Each of these closes an end of a small dovetail slide on a welding carriage, and two of the three in every machine also hold the slide's lead screw lengthwise; with 300 machines that makes 900 a year. Taking the screw's axis in the slide body's end face as datum, the body is 56 × 22 mm with M4 threads 12 mm deep at ±23 and ±6 mm, the screw steps down there from 10 mm to a journal of 7.96 mm, and a bronze thrust washer of 14 mm diameter and 1 mm thickness runs on each side of the piece. On one of the slides the saddle stops against the inner face, which nothing may stand proud of, and a hard turn of the hand knob loads the screw with about 600 N either way.

One shape serves all three places, which keeps the drawing, the jig and the stock single. On the height slide's lower end no screw comes through, and the hole there simply stays empty.

The plate matches the body's 56 × 22 mm and is milled from 6061 flat bar. An 8 mm reamed hole guides the journal. On the inner face a recess 14.5 mm wide and 1 mm deep takes the thrust washer flush, so the saddle can come right up to the plate. The M4 heads are countersunk outside.

Thickness comes from the push on the screw. Taken as a beam between screws 46 mm apart, 600 N bends the middle with 600 × 46 / 4 = 6,900 N mm. At 6 mm thickness the hole and recess leave about 14 × 5 mm there, which gives 118 MPa. Yield is about 275 MPa, so hard use of the knob does no harm.

The model, in FreeCAD:

```python
"""End plate."""

import FreeCAD as App
import Part
from FreeCAD import Vector

Z = Vector(0, 0, 1)
O = Vector(0, 0, 0)
CLEARANCE = {3: 3.4, 4: 4.5, 5: 5.5, 6: 6.6, 8: 9}
SUNK_HEAD = 2.24  # ISO 10642, times the thread
SLIDE_W = 56
SLIDE_T = 22
END_T = 6
END_SCREWS = [(x, y) for x in (-23, 23) for y in (-6, 6)]
JOURNAL = 8
THRUST = (8.2, 14, 1)


def drill(shape, points, way, d, depth):
    return shape.cut([Part.makeCylinder(d / 2, depth, p, way) for p in points])


def sink(shape, points, way, d, to):
    """A 90 degree cone from diameter d at the face down to diameter to."""
    return shape.cut([Part.makeCone(d / 2, to / 2, (d - to) / 2, p, way) for p in points])


def countersink(shape, points, way, d, depth):
    shape = drill(shape, points, way, CLEARANCE[d], depth)
    return sink(shape, points, way, SUNK_HEAD * d, CLEARANCE[d])


plate = Part.makeBox(SLIDE_W, SLIDE_T, END_T, Vector(-SLIDE_W / 2, -SLIDE_T / 2, 0))
plate = plate.makeChamfer(1, [e for e in plate.Edges if e.BoundBox.ZLength > END_T / 2])
plate = drill(plate, [O], Z, JOURNAL, END_T)
plate = drill(plate, [O], Z, THRUST[1] + 0.5, THRUST[2])
plate = countersink(plate, [Vector(x, y, END_T) for x, y in END_SCREWS], Z * -1, 4, END_T)

result = plate.removeSplitter()
Part.show(result)
```
